This part closes the drive end of a servomotor and carries the whole motor on the robot. Datum is the flange face, z runs rearward.

- Robot: IEC FF215, spigot 180 j6 standing 4 mm forward, four 14 mm holes on 215 mm at 45°.
- Shaft seal 30 x 47 x 7, from 0 to 7.
- Ball bearing 40 x 90 x 23, front face at 11. It must slide, pushed by a 79 x 89 wave spring that needs 2.5 mm, with a 1.5 mm O-ring around its middle.
- Stator jacket: end face at 36, bore 180, stepped-square outline 192 across. The core starts at 40.5.
- Coil end: 118 to 161 diameter, from 19.5 rearward.
- Four M8 tie bolts at (-86, 55) and each quarter turn, ends at 24.

The bearing carries 2.6 kN radially and the joint 73 N m. IP64, about 100 °C. 6,000 a year.

The shape has a boss, pockets and a stepped outline, and 6,000 a year pay for a die, so it is cast in A380 and cut mainly where it mates. The floor is 5.2 mm thick, but only 3.2 mm where a pocket of the flange face reaches under it, near each corner. Eight ribs run from the bearing boss across it, to carry the 2.6 kN outward. Pockets in the flange face keep the corners from becoming thick lumps.

The bearing bore is 90.02 mm, so the ring slides, and the spring's seat lies at 8.5 mm to leave its 2.5 mm. A groove at 22.5 mm holds the O-ring.

Four lugs, turned to 179.96 mm, centre the shield in the jacket. They stand 3.7 mm high, 0.8 mm short of the core. M8 threads 16 mm deep give the bolts 12 mm of grip. A gasket groove 1.15 mm deep runs outside the bolts. The flange's corners are turned to 243 mm with the spigot, and centre the piece while the bearing bore is cut.

CAD program (CadQuery, mm):

```python
"""Front shield."""

import math
import cadquery as cq

HALF = 96
ARM_HALF = 65
ARM_R = 5
STEP_R = 6
EDGE_BREAK = 0.3  # on the cut edges that a hand meets
FRONT_L = 36
STOCK = 0.5
DRAFT = 1
CORE_DRAFT = 1.5
SHALLOW_DRAFT = 4
WALL = 5.2
ROOM_R = 3.5
FLOOR = 6
BLEND = 1.5
ROOT_R = 0.6
LEAD_IN = 0.5
RIB_W = 4
PILOT_PLAY = 0.04
FLANGE_T = 11
FLANGE_D = 243
FLANGE_R = 3
SPIGOT_D = 180
SPIGOT_H = 4
SPIGOT_BORE = 169
BOLT_CIRCLE = 215
BOLT_HOLE = 14
RECESS_Z = 2.5
FLANGE_POCKET_HALF = [(65.5, 73, 6), (65.5, 82, 4), (78, 92, 1.5), (41, 92, 2), (41, 84.5, 2), (56, 73.3, 20)]
FLANGE_POCKET_Z = 4.5
TIE = (-86, 55)
TIE_D = 8
TIE_BOSS_D = 17
TIE_THREAD_L = 16
TIE_POCKET = (8.5, 11.5)  # diameter and depth
JACKET_BORE = 180
REGISTER_D = JACKET_BORE - PILOT_PLAY
LUG_H = 3.7  # their tips are faced, to stay clear of the core, which is stacked to its length within one sheet
GROOVE_W = 2
GROOVE_DEPTH = 1.15
BODY_GROOVE_INSET = 2.6
FRONT_BEARING = (40, 90, 23)
BEARING_PLAY = 0.02
FRONT_BEARING_AT = 11
FRONT_BOSS_D = 101
FRONT_BOSS_Z = 35.5
FRONT_RIB_Z = 15
FRONT_RIB_D = 156
FRONT_FLOOR_Z = RECESS_Z + WALL
SPRING_SEAT_Z = RECESS_Z + FLOOR
CREEP_RING_AT = FRONT_BEARING_AT + FRONT_BEARING[2] / 2
CREEP_GROOVE_D = FRONT_BEARING[1] + 2 * GROOVE_DEPTH
LIP_SEAL = (30, 47, 7)
SEAL_HUB_D = 58
SEAL_STOP_D = 42
PITCH = {3: 0.5, 4: 0.7, 5: 0.8, 6: 1, 8: 1.25, 10: 1.5}
TAP_DRILL = {3: 2.5, 4: 3.3, 5: 4.2, 6: 5, 8: 6.8, 10: 8.5}
DRILL_POINT = 140


def tan(degrees):
    return math.tan(math.radians(degrees))


def turned(point, degrees):
    c, s = math.cos(math.radians(degrees)), math.sin(math.radians(degrees))
    return (point[0] * c - point[1] * s, point[0] * s + point[1] * c, *point[2:])


def four(*points):
    """The points, repeated at each quarter turn."""
    return [turned(p, a) for a in (0, 90, 180, 270) for p in points]


def on_circle(diameter, count=4, start=0):
    return [turned((diameter / 2, 0), start + 360 * k / count) for k in range(count)]


def inset(corners, by):
    """The outline moved inward."""
    moved = []
    for before, (x, y, r), after in zip([corners[-1], *corners], corners, [*corners[1:], corners[0]]):
        a = cq.Vector(x - before[0], y - before[1]).normalized()
        b = cq.Vector(after[0] - x, after[1] - y).normalized()
        shift = cq.Vector(-a.y - b.y, a.x + b.x) * (by / (1 + a.dot(b)))
        moved.append((x + shift.x, y + shift.y, r and max(r - math.copysign(1, a.cross(b).z) * by, 0)))
    return moved


def level(z):
    return cq.Workplane("XY", origin=(0, 0, z))


def profile(plane, corners):
    """Draws a closed outline on a workplane: corners (x, y, radius)."""
    pieces = []
    for before, (x, y, r), after in zip([corners[-1], *corners], corners, [*corners[1:], corners[0]]):
        corner = cq.Vector(x, y)
        if not r:
            pieces.append([(x, y)])
            continue
        a = cq.Vector(x - before[0], y - before[1]).normalized()
        b = cq.Vector(after[0] - x, after[1] - y).normalized()
        half_turn = a.getAngle(b) / 2
        reach = r * math.tan(half_turn)
        middle = corner + (b - a).normalized() * (r / math.cos(half_turn) - r)
        pieces.append([(p.x, p.y) for p in (corner - a * reach, middle, corner + b * reach)])
    path = plane.moveTo(*pieces[-1][-1])
    for start, *arc in pieces:
        path = path.lineTo(*start)
        if arc:
            path = path.threePointArc(*arc)
    return path.close()


def drafted(corners, *sections):
    """A prism with sloping sides, through sections (z, inset of the outline)."""
    wires = [profile(level(z), inset(corners, by)).val() for z, by in sections]
    return cq.Workplane(obj=cq.Solid.makeLoft(wires, True))


def revolved(*points):
    """A section revolved about z: corners (diameter, z), or (diameter, z, radius) where they are rounded."""
    section = profile(cq.Workplane("XZ"), [(d / 2, z, sum(radius)) for d, z, *radius in points])
    return section.revolve(360, (0, 0, 0), (0, 1, 0))


def blind_depth(d, thread, spare=3):
    """A tapped hole is drilled some pitches deeper than its thread."""
    return thread + spare * PITCH[d]


def tapped_hole(d, thread, spare=3):
    """A blind tapped hole from z = 0 downward."""
    drill, depth = TAP_DRILL[d], blind_depth(d, thread, spare)
    return revolved((0, 0), (d, 0), (d, -thread), (drill, -thread), (drill, -depth),
                    (0, -depth - drill / 2 / tan(DRILL_POINT / 2)))


def cored_hole(d, start, end, angle, tip_r=0):
    """The room of a core pin that is d across at its tip, the end."""
    return revolved((0, start), (d + 2 * abs(end - start) * tan(angle), start), (d, end, tip_r), (0, end))


BODY = four((HALF, ARM_HALF, ARM_R), (ARM_HALF, ARM_HALF, STEP_R), (ARM_HALF, HALF, ARM_R))
BODY_GROOVE = inset(BODY, BODY_GROOVE_INSET)


def shield_room(wall):
    """The inside of a shield at its joint face; it passes inside the tie bolts."""
    flat, side = HALF - wall, ARM_HALF - wall
    boss_x, boss_y = TIE[1] - TIE_BOSS_D / 2, -TIE[0] - TIE_BOSS_D / 2
    return four((flat, side, ROOM_R), (side, side, ROOM_R), (side, boss_y, ROOM_R), (boss_x, boss_y, TIE_BOSS_D / 2),
                (boss_x, flat, ROOM_R))


def lug(z):
    """One of the four lugs, which stand on the inner corners of the wall."""
    side = ARM_HALF - WALL + 0.3
    reach = (JACKET_BORE / 2 + 2 * STOCK) * math.sqrt(2) - side
    return profile(level(z), [(side, side, ROOM_R), (reach, side, 0.8), (side, reach, 0.8)]).extrude(LUG_H, taper=SHALLOW_DRAFT)


def flange_pocket():
    """A pocket in the flange face, flared at its mouth to break the edge at z = 0."""
    corners = [*FLANGE_POCKET_HALF, *[(y, x, r) for x, y, r in reversed(FLANGE_POCKET_HALF)]]
    mouth = STOCK + EDGE_BREAK
    pocket = drafted(corners, (-STOCK, -mouth), (EDGE_BREAK, mouth * tan(SHALLOW_DRAFT)),
                     (FLANGE_POCKET_Z, (FLANGE_POCKET_Z + STOCK) * tan(SHALLOW_DRAFT)))
    return pocket.faces(">Z").edges().fillet(ROOT_R)


top = FRONT_L + STOCK

# Flange plate and body
plate = cq.Sketch().rect(2 * HALF, 2 * HALF).circle(FLANGE_D / 2 + STOCK, mode="i").vertices().fillet(FLANGE_R)
shield = level(-STOCK).placeSketch(plate).extrude(FLANGE_T + STOCK, taper=DRAFT)
shield = shield.union(profile(level(-STOCK), BODY).extrude(top + STOCK, taper=DRAFT))

# Room for the coil end
room = drafted(shield_room(WALL + top * tan(DRAFT)), (top, 0), (FRONT_FLOOR_Z, (top - FRONT_FLOOR_Z) * tan(CORE_DRAFT)))
shield = shield.cut(room.faces("<Z").edges().fillet(1))
for angle in (0, 90, 180, 270):
    shield = shield.union(lug(top).rotate((0, 0, 0), (0, 0, 1), angle))

# Bearing boss and its ribs
boss_foot = FRONT_BOSS_D + 2 * (FRONT_BOSS_Z - FRONT_FLOOR_Z) * tan(DRAFT)
shield = shield.union(revolved((0, FRONT_FLOOR_Z), (boss_foot + 2 * BLEND, FRONT_FLOOR_Z), (boss_foot, FRONT_FLOOR_Z + BLEND),
                               (FRONT_BOSS_D, FRONT_BOSS_Z), (0, FRONT_BOSS_Z)))
for angle in (0, 45, 90, 135):
    rib = level(FRONT_FLOOR_Z).slot2D(FRONT_RIB_D, RIB_W + 1).extrude(FRONT_RIB_Z - FRONT_FLOOR_Z, taper=SHALLOW_DRAFT)
    shield = shield.union(rib.rotate((0, 0, 0), (0, 0, 1), angle))

# Spigot, recessed face and seal hub
front = -SPIGOT_H - STOCK
shield = shield.union(revolved((0, -STOCK), (SPIGOT_D + 5 * STOCK, -STOCK), (SPIGOT_D + 3 * STOCK, -2 * STOCK),
                               (SPIGOT_D + 2 * STOCK, front), (0, front)))
shield = shield.cut(revolved((0, front), (SPIGOT_BORE, front), (SPIGOT_BORE - 1, RECESS_Z - BLEND),
                             (SPIGOT_BORE - 1 - 2 * BLEND, RECESS_Z), (SEAL_HUB_D + 2 * BLEND, RECESS_Z, BLEND),
                             (SEAL_HUB_D, -STOCK), (0, -STOCK)))

# Pockets in the flange face, beside each bolt hole and under each tie bolt boss
pocket = flange_pocket()
for angle in (0, 90, 180, 270):
    shield = shield.cut(pocket.rotate((0, 0, 0), (0, 0, 1), angle))
tie_pocket = cored_hole(TIE_POCKET[0], -STOCK, TIE_POCKET[1], 3, ROOT_R)
for x, y in four(TIE):
    shield = shield.cut(tie_pocket.translate((x, y, 0)))

# Flange face, spigot 180 j6 and seal bore
far, front = FLANGE_D + 10, -SPIGOT_H
shield = shield.cut(revolved((far, 0), (SPIGOT_D, 0), (SPIGOT_D, front + LEAD_IN), (SPIGOT_D - 2 * LEAD_IN, front),
                             (SPIGOT_BORE + 2 * EDGE_BREAK, front), (SPIGOT_BORE - 4 * EDGE_BREAK, front + 3 * EDGE_BREAK),
                             (SEAL_HUB_D + 10, 0), (LIP_SEAL[1] + 2 * LEAD_IN, 0), (LIP_SEAL[1], LEAD_IN),
                             (LIP_SEAL[1], LIP_SEAL[2]), (SEAL_STOP_D, LIP_SEAL[2]), (SEAL_STOP_D, FRONT_BEARING_AT),
                             (0, FRONT_BEARING_AT), (0, front - 1), (far, front - 1)))

# The flange's corners are turned with the spigot, and centre the piece for the cuts on its other side
shield = shield.cut(revolved((far, 0), (FLANGE_D, 0), (FLANGE_D, FLANGE_T - EDGE_BREAK), (FLANGE_D - 2 * EDGE_BREAK, FLANGE_T),
                             (far, FLANGE_T)))

# Joint face, lugs and the bore in which the front bearing floats
tip, beyond = FRONT_L + LUG_H, FRONT_L + LUG_H + 2 * STOCK
shield = shield.cut(revolved((far, FRONT_L), (REGISTER_D, FRONT_L), (REGISTER_D, tip - LEAD_IN), (REGISTER_D - 2 * LEAD_IN, tip),
                             (0, tip), (0, beyond), (far, beyond)))
bore = FRONT_BEARING[1] + BEARING_PLAY
shield = shield.cut(revolved((0, SPRING_SEAT_Z), (bore, SPRING_SEAT_Z), (bore, FRONT_BOSS_Z - 1), (bore + 2, FRONT_BOSS_Z),
                             (0, FRONT_BOSS_Z)))
shield = shield.cut(level(CREEP_RING_AT - GROOVE_W / 2).circle(CREEP_GROOVE_D / 2).extrude(GROOVE_W))
groove = profile(level(FRONT_L), inset(BODY_GROOVE, -GROOVE_W / 2))
groove = profile(groove, inset(BODY_GROOVE, GROOVE_W / 2)).extrude(-GROOVE_DEPTH)
shield = shield.cut(groove)
shield = shield.cut(level(0).pushPoints(on_circle(BOLT_CIRCLE, start=45)).circle(BOLT_HOLE / 2).extrude(FLANGE_T))
tie_hole = tapped_hole(TIE_D, TIE_THREAD_L)
for x, y in four(TIE):
    shield = shield.cut(tie_hole.translate((x, y, FRONT_L)))


def on_flange_edge(edge):
    """Whether an edge belongs to the flange face's outline or to a bolt hole in it."""
    start = edge.startPoint()
    if any(abs(p.z) > 0.01 for p in (start, edge.Center(), edge.endPoint())):
        return False
    if max(abs(start.x), abs(start.y)) > HALF - 1:
        return True
    return edge.geomType() == "CIRCLE" and abs(edge.radius() - BOLT_HOLE / 2) < 0.01


# Edges of the flange face: its outline and bolt holes
shield = shield.edges().filter(on_flange_edge).chamfer(EDGE_BREAK)

result = shield
```
